Where each arm of a crop sprayer drone leaves the canopy, a foam seal needs a smooth round seat. This part provides it.

Measure from the frame's centre along the arm. The arm is 40 mm in diameter here and continues at that size to 235 mm. A clamp's outer face stands at 153 mm. The foam lies from 161 to 167 mm, in a canopy notch that is 52 mm wide and reaches 27 mm above the arm's axis. Keep 2 to 3 mm between the part and the notch's sides for the foam. The frame plate lies 24 mm below the axis.

The part must stay put when the canopy is lifted off and when the foam drags on it, and it must be removable from outside the canopy. Loads are a few newtons. Wet with pesticide in use. 2,000 a year, four per machine.

Loads are trivial, so fit and access decide the shape. I turn the collar from 6061-T6 tube. The outside is 47 mm, which leaves 2.5 mm for foam on each side of the notch and 0.5 mm over the frame plate. The bore is 40.3 mm, an easy slide over the 40 mm arm.

That makes the wall 3.35 mm, enough to hold an M3 thread for a short screw that presses on the arm, so no separate clamp is needed. The collar is 29 mm long. Placed against the clamp it reaches from 153 to 182 mm, so the foam sits on plain cylinder and about 15 mm shows outside. The screw is 21 mm from the inner end, at 174 mm, where a key reaches it with the canopy on.

The outer end has a 1.5 mm chamfer. The collar is anodised against the spray, with the thread masked.

CAD program (build123d, mm):

```python
"""Root collar. The arm's axis is z, which counts outward from the collar's inner end, 153 mm from the frame's centre."""

from build123d import *

EDGE = 0.5  # lead-in chamfer
COLLAR_D, COLLAR_BORE, COLLAR_L, COLLAR_SCREW_X, COLLAR_NOSE = 47, 40.3, 29, 21, 1.5


def lathed(profile, axis=Axis.Z):
    """A round body from its half section: (radius, z), or (x, radius) about the x axis."""
    with BuildPart() as body:
        with BuildSketch(Plane.XZ):
            Polygon(*profile, align=None)
        revolve(axis=axis)
    return body.part


COLLAR_OUTSIDE = [(COLLAR_D / 2 - EDGE, 0), (COLLAR_D / 2, EDGE), (COLLAR_D / 2, COLLAR_L - COLLAR_NOSE), (COLLAR_D / 2 - COLLAR_NOSE, COLLAR_L)]
COLLAR_INSIDE = [(COLLAR_BORE / 2 + EDGE, COLLAR_L), (COLLAR_BORE / 2, COLLAR_L - EDGE), (COLLAR_BORE / 2, 0)]

with BuildPart() as collar:
    add(lathed(COLLAR_OUTSIDE + COLLAR_INSIDE))
    with BuildSketch(Plane.XZ):
        with Locations((0, COLLAR_SCREW_X)):
            Circle(3 / 2)
    extrude(amount=COLLAR_D, mode=Mode.SUBTRACT)

result = collar.part
```
